- Hangs two lead-acid batteries under the deck of an outdoor tracked carrier.
- Each battery weighs 5.9 kg and lies flat: 167 mm along the carrier, 181 across and 77 high, each ±2 mm. They lie in line, back to back, with terminals at the outer ends.
- Datum: the middle of the tray, seen from above. Two flat bars overhead have M6 threads at ±140 mm along and ±119 mm across. Their undersides are level with the deck tubes' undersides.
- A battery must come out of either end without taking the tray down. A 25 mm webbing strap holds each one.
- A fuse holder with two M4 screws, 44 mm apart and upright, goes on the right side near the rear terminals.
- Bumps to 2 g. Rain and mud must run out. One a year.

A hat section does the whole job in one folded sheet: a floor, two walls, and brims that screw up to the bars through 6.6 mm holes. I use 2.28 mm aluminium 5052, which folds well and needs no paint. The load is 11.8 kg, or 232 N at 2 g, over four M6 screws.

The ends are open, so water drains and batteries slide out. Each end of the floor carries a 160 mm wide tongue, folded up as a stop. The stops are 342.8 mm apart, with 338 mm flat between their bends, which is just enough for two batteries at their largest.

A stop rises 9.7 mm above the floor. The tray is 94 mm deep, which leaves 14.7 mm over a battery, so it can be lifted across.

Strap slots flank each battery in the floor, 186 mm apart. Two 4.5 mm holes in the right wall take the fuse holder. The outer edges are broken by 0.3 mm, since hands and cables pass them. The edges of the strap slots are broken by 0.3 mm too, on both faces of the floor: left sharp, they would chafe the straps as the carrier shakes.

The model, in FreeCAD:

```python
"""Battery tray. A hat section, hung by its brims. The open ends drain it."""

import math

import FreeCAD as App
import Part
from FreeCAD import Vector

EDGE_BREAK = 0.3
BATTERY_L = 167
BATTERY_W = 181
BATTERY_PLAY = 2
HAT_L, HAT_HALF, HAT_FLANGE, HAT_H, HAT_T, HAT_BEND = 316, 106, 130, 94, 2.28, 2.4
STOP_TAB_W, STOP_TAB_H, STOP_TAB_X = 160, 12, BATTERY_L + BATTERY_PLAY + HAT_BEND
BEARER_X = 140
BEARER_SCREW_Y = 119
BEARER_HOLE = 6.6
HAT_SCREWS = [(a * BEARER_X, b * BEARER_SCREW_Y) for a in (-1, 1) for b in (-1, 1)]
STRAP_SLOT = (28, 5)
STRAP_SLOTS = [(a * BATTERY_L / 2, b * (BATTERY_W + STRAP_SLOT[1]) / 2) for a in (-1, 1) for b in (-1, 1)]
FUSE_X = 75
FUSE_Z = 50
FUSE_SCREWS = 44
UNIT_HOLE = 4.5


def folded(points, normal, thickness, radius):
    """The section of a folded sheet, from the corners of its middle line, all right angles."""
    r = radius + thickness / 2
    k = math.sqrt(0.5)
    sides = []
    for offset in (-thickness / 2, thickness / 2):
        start = points[0] + normal.cross((points[1] - points[0]).normalize()) * offset
        edges = []
        for a, b, c in zip(points, points[1:], points[2:]):
            before, after = (b - a).normalize(), (c - b).normalize()
            n1, n2 = normal.cross(before) * offset, normal.cross(after) * offset
            bend_start = b - before * r + n1
            bend_middle = b + (after - before) * (r * (1 - k)) + (n1 + n2) * k
            bend_end = b + after * r + n2
            edges.append(Part.LineSegment(start, bend_start).toShape())
            edges.append(Part.Arc(bend_start, bend_middle, bend_end).toShape())
            start = bend_end
        end = points[-1] + n2
        edges.append(Part.LineSegment(start, end).toShape())
        sides.append(edges)
    one, other = sides
    ends = [
        Part.LineSegment(one[i].Vertexes[i].Point, other[i].Vertexes[i].Point).toShape()
        for i in (0, -1)
    ]
    return Part.Face(Part.Wire(Part.sortEdges(one + other + ends)[0]))


def cut_edges(sheet, thickness):
    """Where a folded sheet's two faces meet its outline: the long edges of the narrow, flat faces."""
    narrow = [
        face for face in sheet.Faces
        if isinstance(face.Surface, Part.Plane) and 2 * face.Area / face.OuterWire.Length < thickness
    ]
    edges = [edge for face in narrow for edge in face.Edges]
    return [edge for edge in edges if sum(edge.isSame(other) for other in edges) == 1]


def slot(x, y, length, width, height):
    """A round-ended slot along x, with its length between the centres of its ends."""
    a, r = length / 2, width / 2
    wire = Part.Wire([
        Part.LineSegment(Vector(x - a, y - r, 0), Vector(x + a, y - r, 0)).toShape(),
        Part.Arc(Vector(x + a, y - r, 0), Vector(x + a + r, y, 0), Vector(x + a, y + r, 0)).toShape(),
        Part.LineSegment(Vector(x + a, y + r, 0), Vector(x - a, y + r, 0)).toShape(),
        Part.Arc(Vector(x - a, y + r, 0), Vector(x - a - r, y, 0), Vector(x - a, y - r, 0)).toShape(),
    ])
    return Part.Face(wire).extrude(Vector(0, 0, height))


FUSE_HOLES = [(FUSE_X, FUSE_Z + s * FUSE_SCREWS / 2) for s in (-1, 1)]

t, side, top, stop = HAT_T, HAT_HALF - HAT_T / 2, HAT_H - HAT_T / 2, STOP_TAB_X + HAT_T / 2

hat = [(-HAT_FLANGE, top), (-side, top), (-side, t / 2), (side, t / 2), (side, top), (HAT_FLANGE, top)]
hat = [Vector(-HAT_L / 2, y, z) for y, z in hat]
tray = folded(hat, Vector(1, 0, 0), t, HAT_BEND).extrude(Vector(HAT_L, 0, 0))

stops = [(-stop, STOP_TAB_H), (-stop, t / 2), (stop, t / 2), (stop, STOP_TAB_H)]
stops = [Vector(x, -STOP_TAB_W / 2, z) for x, z in stops]
tabs = folded(stops, Vector(0, 1, 0), t, HAT_BEND).extrude(Vector(0, STOP_TAB_W, 0))

tray = tray.fuse(tabs).removeSplitter()
tray = tray.makeChamfer(EDGE_BREAK, cut_edges(tray, t))

holes = [Part.makeCylinder(BEARER_HOLE / 2, HAT_H, Vector(x, y, 0)) for x, y in HAT_SCREWS]
holes += [slot(x, y, STRAP_SLOT[0], STRAP_SLOT[1], HAT_H) for x, y in STRAP_SLOTS]
tray = tray.cut(holes)

# The straps bear on the edges of their slots, the only holes in the floor
floor = [face for face in tray.Faces if face.CenterOfMass.z < 2 * t]
slot_edges = [
    edge for face in floor for wire in face.Wires
    if not wire.isSame(face.OuterWire) for edge in wire.Edges
]
tray = tray.makeChamfer(EDGE_BREAK, slot_edges)

tray = tray.cut([
    Part.makeCylinder(UNIT_HOLE / 2, HAT_HALF, Vector(x, 0, z), Vector(0, 1, 0)) for x, z in FUSE_HOLES
])

result = tray
Part.show(result)
```
